- Locks a model truck's differential by coupling one half shaft to the differential's cup. It slides 3 mm to release.
- Half shaft: 5 mm, two flats 4 mm apart. It is pushed in blind, after the collar is in place, from the side away from the cup.
- Cup: a 10 mm nose with a 5.15 mm bore and two opposite pockets, 2.1 mm deep, in its end face. They take a dog 2.9 mm wide with 18 degrees of swing each way.
- Shift fork: prongs 1.8 mm thick round an 8.4 mm throat, their middle 2.5 mm from the collar's face toward the cup. It pushes with 3 to 5 N.
- Torque through the lock: 2.4 N m, engaged with shocks.
- Up to about 1,000 rpm, in grease.
- 12,000 a year.

Dogs, a flatted bore and a groove on a part this small would take several cuts each. Metal injection moulding forms them all at once, with two slides for the groove. The steel is 16MnCr5, case-hardened, because the dogs strike their pockets.

The body is 11 mm across and 5 mm long. Two dogs, 2.9 mm wide and 2 mm high, stand 3 to 4.9 mm from the axis. Each takes 2400 / (2 x 3.95) = 304 N, about 55 MPa in shear. A 3 mm stroke pulls them fully out.

The groove is 2.2 mm wide and 8 mm at its floor, so the fork runs with 0.4 mm of play and a wall of 1.45 mm remains over the bore. The bore has two flats, 4.1 mm apart. Its far mouth opens in a 1.1 mm chamfer, which guides the half shaft in.

CAD program (CadQuery, mm):

```python
"""Lock collar."""

import math
import cadquery as cq

DOG_H = 2
SHAFT_D, FLAT, PLAY = 5, 2, 0.1
LOCK_DOG = 2.9
COLLAR_D = 11
COLLAR_GROOVE = 8
COLLAR_W = 5
GROOVE_W = 2.2

# a round bore with a flat on each side
bore_r = (SHAFT_D + PLAY) / 2
flat = FLAT + PLAY / 2
half = math.sqrt(bore_r**2 - flat**2)
keyed_bore = (
    cq.Workplane("XY")
    .moveTo(flat, -half)
    .lineTo(flat, half)
    .threePointArc((0, bore_r), (-flat, half))
    .lineTo(-flat, -half)
    .threePointArc((0, -bore_r), (flat, -half))
    .close()
    .extrude(-COLLAR_W)
)

dogs = (
    cq.Workplane("XY")
    .pushPoints([(3.95, 0), (-3.95, 0)])
    .rect(1.9, LOCK_DOG)
    .extrude(DOG_H)
    .edges("|Z")
    .fillet(0.3)
)

# The chamfer at the mouth of the bore
size = 1.1
lead_in = (
    cq.Workplane("XZ")
    .polyline([
        (0, -COLLAR_W - 0.01),
        (flat + size, -COLLAR_W - 0.01),
        (flat - 0.1, -COLLAR_W + size + 0.09),
        (0, -COLLAR_W + size + 0.09),
    ])
    .close()
    .revolve(360, (0, 0), (0, 1))
)

groove = (
    cq.Workplane("XY", origin=(0, 0, -COLLAR_W / 2 - GROOVE_W / 2))
    .circle(COLLAR_D / 2)
    .circle(COLLAR_GROOVE / 2)
    .extrude(GROOVE_W)
)

collar = (
    cq.Workplane("XY")
    .circle(COLLAR_D / 2)
    .extrude(-COLLAR_W)
    .cut(keyed_bore)
    .union(dogs)
    .cut(lead_in)
    .cut(groove)
)

result = collar
```
